- The rear half of a delivery drone's upper fairing. It keeps rain off radios and plugs.
- Datum: craft centre, y rearward, z from the ground.
- Deck top at z = 609.5, corners near (±106, 141), (±71, 221), (±40, 222.5). It carries foam 5 wide and 3 thick, to be pressed to 2.
- Side walls have outward M3 threads at x = ±106.5, y = 60 and 125, z = 602.5.
- The front half meets it at y = 0 through 3 mm foam, pressed to 2.
- A canister 120 across stands on the centre. Its flange, underside at z = 690, carries a 3 mm foam ring of 120 to 129, also pressed to 2.
- It carries a 16 mm stop button on the left and two antennas on M6 studs on top.
- Inside: leads up to z = 651; the button is 24 deep.
- Rotor tips sweep circles of 381 mm radius round (±424, 424) at about z = 589.
- 40 a year, sun and salt.

Three foam seals decide the inside. A ledge 6 mm wide at z = 611.5 presses the deck's foam, a 2.4 mm flange beside the seam presses the front half's, and a 129 mm collar up to z = 688 meets the canister's ring. Printing in PA12 makes all three in one piece with the skin, and 40 a year wouldn't pay for a mould.

The skin is 1 mm, for weight. It thickens to 2.5 mm under the button and the antenna studs. The beak's underside slopes, so the inner outline at z = 644 is inset 1.7 mm, which leaves 1 mm of skin at the beak's edge; an inset of 1.1 mm would leave 0.65 mm, too little for a sound print. The upright sides thicken to 1.7 mm at that level too, which adds about 10 g. The half opening round the canister lets the cover slide off rearward while the canister stays in place. Four M3 screws from the sides hold it.

At the corner (72, 226) the rotor tips pass 23 mm away in plan, so the outline can't grow much there. Nearer the centre line it runs out to a beak at y = 264. Paint protects it from the sun.

The part in CadQuery (millimetres):

```python
"""Rear cover."""

import cadquery as cq

CLEARANCE = {3: 3.4, 4: 4.5}
SKIN = 1
ARM_Z = 522
ROOT_H = 44
STUD_D = 6
TOP_T = 1.5
FLOOR_Z, CEILING_Z = ARM_Z - ROOT_H / 2, ARM_Z + ROOT_H / 2
TOP_Z = CEILING_Z + TOP_T
SPACER_L = 62
DECK_T = 2
DECK_Z = TOP_Z + SPACER_L
DECK_TOP = DECK_Z + DECK_T
COVER_LEVELS = [(598, (107.5, 141), (72, 222), (40, 224)), (615, (107.5, 141), (72, 222), (40, 224)), (644, (107.5, 141), (72, 226), (34, 264)),
                (670, (100, 135), (66, 218), (30, 252)), (684, (84, 120), (54, 200), (24, 228))]  # height; shoulder, corner and beak in plan
COVER_TOP, COVER_R, COVER_SEAM = COVER_LEVELS[-1][0], 10, 0.25
COVER_SCREW_Y, COVER_SCREW_Z = (60, 125), 602.5
COVER_SEAT_X = COVER_LEVELS[0][1][0] - SKIN
GASKET_SQUEEZED = 2
GASKET_W = 5
LEDGE_W = 6
SEAM_FLANGE_T = 2.4
RAIN_COLLAR_D = 129
RAIN_COLLAR_H = 4
BUTTON_D = 16
SWITCH_Y = 45
STUB_AT = (45, 165)
CHUTE_D = 120
FAR = 1000


def all_round(quarter):
    """An outline from its quarter at +x, +y."""
    half = [*quarter, *((-x, y) for x, y in reversed(quarter))]
    return [*half, *((-x, -y) for x, y in half)]


def both_sides(points):
    return [*points, *((-x, z) for x, z in reversed(points))]


def block(x0, x1, y0, y1, z0, z1):
    return cq.Workplane("XY").box(x1 - x0, y1 - y0, z1 - z0, centered=False).translate((x0, y0, z0))


def cover_plan(level, inset=0, z=None):
    """The covers' outline at one of their levels."""
    height, *quarter = COVER_LEVELS[level]
    z = height if z is None else z
    plan = cq.Wire.makePolygon([cq.Vector(x, y, z) for x, y in all_round(quarter)], close=True)
    if inset:
        plan = plan.offset2D(-inset, "intersection")[0]
    return plan.fillet2D(COVER_R - inset, plan.Vertices())


LEDGE_Z, RAIN_COLLAR_TOP = DECK_TOP + GASKET_SQUEEZED, COVER_TOP + RAIN_COLLAR_H


def cover_section(inset, y):
    """The covers' outline at their seam, as thick as the seam's flanges."""
    points = both_sides([(COVER_LEVELS[0][1][0], FLOOR_Z), *((level[1][0], level[0]) for level in COVER_LEVELS[2:])])
    return (
        cq.Workplane("XZ", origin=(0, y, 0))
        .polyline(points)
        .close()
        .offset2D(-inset, "intersection")
        .extrude(SEAM_FLANGE_T)
    )


def seam_flange(inset, width, y):
    """It follows one side of that outline from the ledge to the top of the rain collar."""
    bore = (CHUTE_D + 1) / 2
    return (
        cover_section(inset, y)
        .cut(cover_section(inset + width, y))
        .union(block(bore, RAIN_COLLAR_D / 2 - 0.2, y - SEAM_FLANGE_T, y, COVER_TOP - inset - 1, RAIN_COLLAR_TOP))
        .intersect(block(bore, FAR, -FAR, FAR, LEDGE_Z, FAR))
    )


def cover_shell():
    """The front half of the fairing. Its ledge, its seam's flanges and its collar each press a gasket."""
    heights, ledge, seat = [level[0] for level in COVER_LEVELS], LEDGE_Z, -GASKET_SQUEEZED / 2
    flange = seam_flange(SKIN / 2, GASKET_W + 1.5, seat)

    # its wider inset at z = 644 keeps 1 mm of skin on the beak's sloping underside
    insets = (SKIN, SKIN, 1.7 * SKIN, 1.1 * SKIN, SKIN / 2)
    lifts = (-1, SKIN, 0, -SKIN / 2, -SKIN)
    room_plans = [cover_plan(k, inset, z + lift) for k, (z, inset, lift) in enumerate(zip(heights, insets, lifts))]
    ledge_opening = cq.Workplane("XY").add(cover_plan(0, SKIN + LEDGE_W, ledge)).toPending().extrude(1.5)
    room = (
        cq.Workplane(obj=cq.Solid.makeLoft(room_plans, True))
        .cut(block(-FAR, FAR, -FAR, FAR, ledge, ledge + 1.5))
        .union(ledge_opening)
        .union(block(-COVER_SEAT_X, COVER_SEAT_X, seat, -seat, ledge, ledge + 1.5))
    )

    collar = cq.Workplane("XY", origin=(0, 0, COVER_TOP - SKIN)).circle(RAIN_COLLAR_D / 2).extrude(RAIN_COLLAR_H + SKIN)
    chute = cq.Workplane("XY", origin=(0, 0, COVER_TOP)).circle((CHUTE_D + 1) / 2).extrude(10, both=True)
    screws = (
        cq.Workplane("YZ")
        .pushPoints([(-y, COVER_SCREW_Z) for y in COVER_SCREW_Y])
        .circle(CLEARANCE[3] / 2)
        .extrude(FAR / 2, both=True)
    )
    return (
        cq.Workplane(obj=cq.Solid.makeLoft([cover_plan(k) for k in range(len(COVER_LEVELS))], True))
        .cut(room)
        .union(collar)
        .cut(block(-RAIN_COLLAR_D / 2, RAIN_COLLAR_D / 2, seat, -seat, COVER_TOP - 2 * SKIN, FAR))
        .union(flange)
        .union(flange.mirror("YZ"))
        .cut(chute)
        .cut(block(-FAR, FAR, -COVER_SEAM, FAR, 0, FAR))  # two halves, for the printer's size
        .cut(screws)
    )


SHOULDER_LOW, SHOULDER_HIGH = [(level[1][0], level[0]) for level in COVER_LEVELS[2:4]]
SHOULDER_WAY = (SHOULDER_HIGH[1] - SHOULDER_LOW[1], 0, SHOULDER_LOW[0] - SHOULDER_HIGH[0])
SWITCH_PLACE = cq.Plane(
    origin=((SHOULDER_LOW[0] + SHOULDER_HIGH[0]) / 2, SWITCH_Y, (SHOULDER_LOW[1] + SHOULDER_HIGH[1]) / 2),
    xDir=(0, 1, 0),
    normal=SHOULDER_WAY,
)
PANEL_T = 2.5  # at switches and antenna studs

stubs = [(x, STUB_AT[1]) for x in (-STUB_AT[0], STUB_AT[0])]
switch_panel = (
    cq.Workplane(SWITCH_PLACE)
    .workplane(offset=-PANEL_T)
    .circle((BUTTON_D + 7) / 2)
    .extrude(PANEL_T - SKIN / 2)
)
switch_hole = cq.Workplane(SWITCH_PLACE).circle((BUTTON_D + 0.3) / 2).extrude(5, both=True)
stub_plane = cq.Workplane("XY", origin=(0, 0, COVER_TOP))
stub_panels = stub_plane.pushPoints(stubs).circle((STUD_D + 8) / 2).extrude(-PANEL_T)
stub_holes = (
    cq.Workplane("XY", origin=(0, 0, COVER_TOP))
    .pushPoints(stubs)
    .circle((STUD_D + 0.4) / 2)
    .extrude(5, both=True)
)

cover = (
    cover_shell()
    .rotate((0, 0, 0), (0, 0, 1), 180)
    .union(switch_panel)
    .cut(switch_hole)
    .union(stub_panels)
    .cut(stub_holes)
)

result = cover
```
